A coil spring in the rover's front suspension must never grow longer than 49 mm, though its ends move further apart than that. Design its lower seat so that it also limits the spring.

Datum: the flat, 4 mm wide, on which the seat rests; z runs up a 3 mm steel rod that slides through the seat. The spring is 21.5 mm outside and 16.9 mm inside.

Its upper end bears on a sliding spacer with an 8.2 mm hole. With the spring at 49 mm, the spacer's 4 mm floor lies from z 46.5 to 50.5. Above the floor is a hollow of 12.7 mm, for a standard clip. When the spring is shortest, a wall comes down to z 57.2.

The spring presses with 104 N at 49 mm and with 232 N at its shortest. Sand gets in, and nobody will grease it. Four a year.

The seat needs a tail that reaches through the spring and catches the spacer from above. So it is a disc with a long stem, turned in one piece.

The disc is 23 mm across and 3.5 mm thick, and a 15.4 mm spigot, 4 mm high, centres the coil. From there an 8 mm stem runs up through the spacer. A 6 mm groove at z 50.4 takes an E-clip, which meets the spacer's floor just as the spring reaches 49 mm. The stem ends at z 52.8, so at the shortest length it still has 4.4 mm to the wall.

When the spring is caged, 104 N pulls on the groove. With the rod's hole taken out, 19.7 mm2 is left there, so the stress is 5.3 MPa. Acetal carries that for long, and it slides dry on the steel rod, where a metal seat would want grease.

The 3.3 mm bore is deep for its size. It is drilled half way from each end, to meet in the middle.

The part in build123d (millimetres):

```python
"""Spring stem. The lower seat. Its stem slides on the rod and through the spacer, and cages the stiff coil"""

from collections import namedtuple
from build123d import *

BREAK = 0.3  # lead-in chamfers
PITCHES = {2: 0.4, 2.5: 0.45, 3: 0.5, 4: 0.7}
ROD_D = 3
SEAT_D = 23
SEAT_T = 3.5
SPIGOT_D = 15.4
SPIGOT_L = 4
CAGED_L = 49
CAGE_SPIGOT = 6
CAGE_FLOOR = 4
STEM_D = 8
Z = Vector(0, 0, 1)
STEM_CLIP = SEAT_T + CAGED_L - CAGE_SPIGOT + CAGE_FLOOR  # the clip's underside, from the flat on which the seat rests
Bore = namedtuple("Bore", "kind d depth at along through mouth before")
BORES = []  # every hole as it is drawn, for the programs
POINT = 0.3  # a drill's point, in diameters


def holes(piece, kind, d, depth, along, places, through=False, mouth=0.0):
    """Holes that start at places. kind: drilled, tapped, reamed, flat (a counterbore) or bored (a seat of H7). mouth: the chamfer's or countersink's diameter."""
    r = d / 2
    mouth = mouth or (d + 2 * BREAK if kind in ("reamed", "bored") else 0)
    wall = [(mouth / 2, 0), (r, mouth / 2 - r)] if mouth else [(r, 0)]
    if through or kind in ("flat", "bored"):
        end = [(r, depth), (0, depth)]
    elif kind == "drilled":
        end = [(r, depth), (0, depth + POINT * d)]
    else:
        core, more = (d - PITCHES[d], 3 * PITCHES[d]) if kind == "tapped" else (d - 0.2, 1)
        end = [(r, depth), (core / 2, depth), (core / 2, depth + more), (0, depth + more + POINT * core)]
    cutter = Solid.revolve(Face(Wire.make_polygon([(x, 0, z) for x, z in [(0, 0), *wall, *end]])), 360, Axis.Z)
    BORES.extend(Bore(kind, d, depth, Vector(at), Vector(along), through, mouth, piece.part) for at in places)
    with Locations(*[Plane(at, z_dir=along) for at in places]):
        add(cutter, mode=Mode.SUBTRACT)


def half_section(*points):
    """The outline of a turned piece, as (diameter, z), or (diameter, z, chamfer) at a broken corner."""
    with BuildSketch(Plane.XZ) as outline:
        Polygon(*[(p[0] / 2, p[1]) for p in points], align=None)
        for d, z, size in (p for p in points if len(p) == 3):
            chamfer(outline.vertices().sort_by_distance((d / 2, z, 0))[0], size)
    return outline.sketch


def spring_disc(spigot, back=((0, 0),), tip=()):
    """A disc with a spigot so long on its face, and the outlines of its back and of what stands on the spigot."""
    top = SEAT_T + spigot
    revolve(half_section(*back, (SEAT_D, 0, 0.5), (SEAT_D, SEAT_T, BREAK), (SPIGOT_D, SEAT_T), (SPIGOT_D, top, BREAK), *(tip or [(0, top)])), Axis.Z)


low, high, tip = STEM_CLIP - 0.1, STEM_CLIP + 0.7, STEM_CLIP + 2.3  # groove for DIN 6799 6
with BuildPart() as stem:
    spring_disc(SPIGOT_L, tip=[(STEM_D, SEAT_T + SPIGOT_L), (STEM_D, low), (6, low), (6, high), (STEM_D, high), (STEM_D, tip, BREAK), (0, tip)])
    for z, way in ((0, Z), (tip, -Z)):
        holes(stem, "drilled", ROD_D + 0.3, tip / 2, way, [(0, 0, z)], through=True)

result = stem.part
```
